One of two arms that hold a tilting camera pod on a turret. Heights count from the tilt axis, depths from the arm's flat seat, 12.5 mm off the head's centre line.

- Turret: ledge at -33.9; M1.6 threads 8.7 either side, at -31.5 and -23.7; a 2 mm dowel 7.4 to one side at -27.6, 1.4 proud. Screw heads are 2.8 across, 0.8 high.
- Pivot bush: 8.08 mm outside, to be pressed into 8, 3 deep, on the tilt axis.
- Travel: -8 to 112 degrees from upright, towards the dowel. The pod's lug, 3 wide with round ends, spans ±10 degrees between the ends' centres at 7 mm radius, opposite the line of sight, and enters 1.4, to stop the pod within 2 degrees of either end.
- Magnets: two, 3 x 1.5, 8 mm from the axis, at 38 and 66 degrees.
- Nothing outside a 35 mm circle.
- A push puts 72 N outward on the axis, or 365 N on the stop. Wet; 200 a year.

The 35 mm circle leaves a segment only 5 mm thick, so the seats are cut into its flat side. I mill it from 6061-T6, the round back first, and anodise it. It is 24.2 mm wide and 45.9 mm tall.

The bush seat is 3.1 mm deep and leaves 1.9 mm behind it at the middle, so the outside stays closed. The stop is an arc groove, 3.4 mm wide and 1.6 mm deep. Its 0.2 mm of play on each side of the lug comes to 1.6 degrees at 7 mm radius, and the push on it to 365 / (3 x 1.4) = 87 MPa. The magnet seats leave 0.3 mm for potting.

Against the outward push the two upper screws, 10.2 mm above the foot, take 72 x 33.9 / (2 x 10.2) = 120 N each. Their recesses are 3.1 mm across and leave 0.8 mm under the heads, which brings the heads inside the circle.

CAD program (CadQuery, mm):

```python
"""Idler arm.

z counts from the head's lower end, with the tilt axis at z = 85.5; y counts from the head's centre line, with the flat seat at y = 12.5.
"""

import math
import cadquery as cq

BODY_R = 17.5
ARM_FOOT, ARM_TOP, ARM_FACE, ARM_HALF, ARM_ROUND = 51.6, 97.5, 12.5, 12.1, 4
ARM_SCREWS = [(x, z) for x in (-8.7, 8.7) for z in (54, 61.8)]
ARM_RECESS_D, ARM_SEAT = 3.1, 13.3
TILT_Z = 85.5
SEAM_BREAK = 0.15
TILT_FROM, TILT_TO = -8, 112  # 120 degrees of travel
M16_CLEAR = 1.8
DOWEL_D = 2
MAGNET_H = 1.5
MAGNET_SEAT_D = 3.1
MAGNET_COVER = 0.3
ARM_DOWEL = (7.4, 57.9)
ARM_DOWEL_DEEP = 1.5
BUSH_D = 8
BUSH_L = 3
LUG_ORBIT = 7
LUG_HALF = 10
STOP_W = 3.4
STOP_FLOOR = 14.1
LIMIT_ORBIT, LIMIT_HALF = 8, 14  # two magnets, opposite poles out, so many degrees either side of mid-travel
TILT_MID, TILT_HALF = (TILT_FROM + TILT_TO) / 2, (TILT_TO - TILT_FROM) / 2


def polar(radius, angle):
    """x and z of a place on an arm, so many degrees about the tilt axis from upright, towards -x."""
    return -radius * math.sin(math.radians(angle)), TILT_Z + radius * math.cos(math.radians(angle))


LIMIT_MAGNETS = [polar(LIMIT_ORBIT, TILT_MID + side * LIMIT_HALF) for side in (-1, 1)]
STOP_START, STOP_MID, STOP_END = [180 + TILT_MID + side * (TILT_HALF + LUG_HALF) for side in (-1, 0, 1)]
STOP_INNER, STOP_OUTER = LUG_ORBIT - STOP_W / 2, LUG_ORBIT + STOP_W / 2

seat = cq.Workplane("XZ", origin=(0, ARM_FACE, 0))
outside = cq.Workplane("ZX", origin=(0, BODY_R, 0))

# A segment of the 35 mm body with a round top edge
arm = (
    cq.Workplane("XY", origin=(0, 0, ARM_FOOT))
    .circle(BODY_R)
    .extrude(ARM_TOP - ARM_FOOT)
    .faces(">Z")
    .edges()
    .fillet(ARM_ROUND)
    .faces("<Z")
    .edges()
    .chamfer(SEAM_BREAK)
    .intersect(
        cq.Workplane("XY")
        .box(2 * ARM_HALF, 10, 2 * ARM_TOP + 2)
        .translate((0, ARM_FACE + 5, 0))  # the arm on the +y side
    )
)

# Dowel hole and bush seat, with their lead-ins
arm = (
    arm.copyWorkplane(seat)
    .pushPoints([(-ARM_DOWEL[0], ARM_DOWEL[1])])
    .hole(DOWEL_D + 0.05, ARM_DOWEL_DEEP)
    .copyWorkplane(seat)
    .pushPoints([(0, TILT_Z)])
    .hole(BUSH_D, BUSH_L + 0.1)
    .faces("<Y")
    .edges("%CIRCLE")
    .chamfer(0.2)
)

# Screw recesses
arm = (
    arm.copyWorkplane(outside)
    .pushPoints([(z, x) for x, z in ARM_SCREWS])
    .cboreHole(M16_CLEAR, ARM_RECESS_D, BODY_R - ARM_SEAT)
)

# Limit magnets
arm = (
    arm.copyWorkplane(seat)
    .pushPoints(LIMIT_MAGNETS)
    .hole(MAGNET_SEAT_D, MAGNET_H + MAGNET_COVER)
)

# Stop groove
arm = (
    arm.copyWorkplane(seat)
    .moveTo(*polar(STOP_INNER, STOP_START))
    .threePointArc(polar(STOP_INNER, STOP_MID), polar(STOP_INNER, STOP_END))
    .tangentArcPoint(polar(STOP_OUTER, STOP_END), relative=False)
    .threePointArc(polar(STOP_OUTER, STOP_MID), polar(STOP_OUTER, STOP_START))
    .tangentArcPoint(polar(STOP_INNER, STOP_START), relative=False)
    .close()
    .cutBlind(-(STOP_FLOOR - ARM_FACE))
)

result = arm
```
